This part keeps a pair of 30 x 42 mm bearings down in their seat at a robot's wrist. Their outer rings end level with the surrounding aluminium face, which has four M3 threads on a 50 mm circle. A pulley turns just above: its hub, 37 mm across, passes through the middle, and its toothed rim, 68 mm across, begins 7.5 mm above the face. If the robot sets its tool down hard on a shelf, the bearings push upward with about 1200 N. The place is dry and enclosed, and 300 a year are required.

A flat ring is enough, laser-cut from 1.9 mm stainless 304, which needs no coating beside the bearings.

Its 38.6 mm hole leaves 0.8 mm round the turning hub and still covers 1.7 mm of the outer rings. The outside is 59 mm across, so 2.8 mm of metal remains beyond the screw holes.

The 1200 N acts about 4.9 mm inside the screw circle. Spread over some 138 mm of circumference, that is 43 N mm per mm, and 6 x 43 / 1.9² = 71 MPa. Near the four screws it will be higher, but yield is around 200 MPa.

With domed screw heads of 1.65 mm the stack is 3.6 mm high, which leaves nearly 4 mm under the pulley's rim.

The part in build123d (millimetres):

```python
"""Bearing keeper."""

import math
from build123d import *

UP = (0, 0, 1)
UNDER = (Align.CENTER, Align.CENTER, Align.MAX)
CLEAR = {2.5: 2.9, 3: 3.4, 4: 4.5, 5: 5.5, 6: 6.6}  # ISO 273, medium


def spots(points, way):
    """Places on a face that looks toward way."""
    return [Location(Plane(origin=point, z_dir=way)) for point in points]


def polar(radius, angle):
    return radius * math.cos(math.radians(angle)), radius * math.sin(math.radians(angle))


def ring(radius, angles, z, way, x=0):
    return spots([(x + u, v, z) for u, v in (polar(radius, a) for a in angles)], way)


def evenly(count, first=0):
    return [first + k * 360 / count for k in range(count)]


WRIST_LIP_D = 38.6
KEEPER_R, KEEPER_T, KEEPER_BOLT_R = 29.5, 1.9, 25
KEEPER_BOLTS = ring(KEEPER_BOLT_R, evenly(4, 45), 0, UP)


def moved(frame, places, out=0):
    """The places in another frame, and out along their own axes."""
    return [frame * place * Pos(0, 0, out) for place in places]


def lifted(places, out):
    return moved(Location(), places, out)


def drilled(places, d, depth):
    with Locations(*places):
        Cylinder(d / 2, depth, align=UNDER, mode=Mode.SUBTRACT)


with BuildPart() as keeper:
    with BuildSketch():
        Circle(KEEPER_R)
        Circle(WRIST_LIP_D / 2, mode=Mode.SUBTRACT)
    extrude(amount=KEEPER_T)
    drilled(lifted(KEEPER_BOLTS, KEEPER_T), CLEAR[3], KEEPER_T)

result = keeper.part
```
